Five terminals stand in a row in a plug's wiring box. This guard covers them while the installer still works their screws. Datum: the guard's underside on the walls between terminals, z = 0; screw row y = 0.
- Terminal screws at x = 0, ±9.2 and ±18.4: pan heads from z = -6 to -3.6, 5.6 mm across up to z = -4.8 and narrowing to 3.7 mm at the top. They must not fall out.
- Driver: No. 1 cross, shank 4.5 mm.
- Under each screw a copper bar lies along y, top at z = -12, from y = -5.5 to 9 or more. Nothing else holds it down here.
- The terminals' bodies move up and down between y = ±3.25.
- Walls between terminals leave 7.6 mm.
- Fixing holes for 2.2 mm screws: (±13.8, -7).
- Flame-retardant, 400 V between poles; 20,000 a year.

One flame-retardant polycarbonate moulding covers the terminals, keeps their screws in and holds the bars down. Its plate is 46.8 x 15.6 x 1.8 mm.

Holes of 4.8 mm pass the driver's 4.5 mm shank but not a 5.6 mm head. The plate alone would let a screw rise 4.3 mm, with the top of its head in the hole, so a rib on each side of the hole reaches down to z = -4.1, just over the head's rim.

The bars are held by aprons, two to a terminal, one before and one behind the moving body. They stand at y = ±4.15 and are 1.3 mm thick, which leaves the body 0.25 mm at each end. At 7 mm wide they fit between the walls. They end 0.2 mm above the bars, so that the plate seats on the walls first. Ribs and aprons all point down and draw from a plain two-part mould.

The part in FreeCAD (millimetres):

```python
"""Terminal shield. Its aprons hold the bars down, and its ribs keep the terminals' screws captive."""

import math

import FreeCAD as App
import Part
from FreeCAD import Vector

DRAFT = 0.5
PLAY = 0.2  # over what is only trapped, so that the screws close first
FUSE_PITCH = 13
DECK_Z = 12
DECK_W = 46.8
PHASES = {"L1": -FUSE_PITCH, "L2": 0, "L3": FUSE_PITCH}
TERMINAL_PITCH = 9.2
TERMINAL_Y = -78
TERMINALS = {net: n * TERMINAL_PITCH for n, net in enumerate(("N", *PHASES, "PE"), -2)}
WALLS, NOSE_Y = [n * TERMINAL_PITCH for n in (-1.5, -0.5, 0.5, 1.5)], TERMINAL_Y - 7
SHIELD_Z, SHIELD_T, TERMINAL_SCREW_L = 25, 1.8, 6  # the walls rise 5 over the screws' rims, which stay at one height: 11 from pole to pole
DRIVER_HOLE = 4.8  # passes the 4.5 shank of a No. 1 cross driver (ISO 8764), but no screw's head
STRIP_T = 1
CLIP_Z = DECK_Z + STRIP_T
CAGE_W = 6.5
SMALL_CLEAR = 2.4


def rectangle(x, y, z, width, length):
    """A wire around (x, y), level at z."""
    w, h = width / 2, length / 2
    return Part.makePolygon([Vector(x + i * w, y + j * h, z) for i, j in ((-1, -1), (1, -1), (1, 1), (-1, 1), (-1, -1))])


def posts(places, size, z0, z1, draft=DRAFT):
    """Ribs (size: width, length) that narrow from z0 to z1."""
    width, length = size
    narrowing = 2 * abs(z1 - z0) * math.tan(math.radians(draft))
    return [
        Part.makeLoft([rectangle(x, y, z0, width, length), rectangle(x, y, z1, width - narrowing, length - narrowing)], True, True)
        for x, y in places
    ]


def holes(places, size, z0, z1):
    return [Part.makeCylinder(size / 2, z1 - z0, Vector(x, y, z0)) for x, y in places]


apron, ways = CAGE_W / 2 + 0.9, TERMINALS.values()

plate = Part.makeBox(DECK_W, 15.6, SHIELD_T, Vector(-DECK_W / 2, -2.2 - 15.6 / 2, 0))
plate = plate.makeFillet(1.5, [e for e in plate.Edges if e.BoundBox.ZLength > SHIELD_T / 2])

aprons = posts([(x, y) for x in ways for y in (-apron, apron)], (7, 1.3), 0, CLIP_Z + PLAY - SHIELD_Z)
ribs = posts([(x + side * (DRIVER_HOLE / 2 + 0.6), 0) for x in ways for side in (-1, 1)], (1.1, 2 * apron), 0, CLIP_Z + TERMINAL_SCREW_L + 1.9 - SHIELD_Z)
shield = plate.multiFuse(aprons + ribs).removeSplitter()

driver_holes = holes([(x, 0) for x in ways], DRIVER_HOLE, 0, SHIELD_T)
screw_holes = holes([(x, NOSE_Y - TERMINAL_Y) for x in WALLS[::3]], SMALL_CLEAR, 0, SHIELD_T)

result = shield.cut(driver_holes + screw_holes).removeSplitter()
Part.show(result)
```
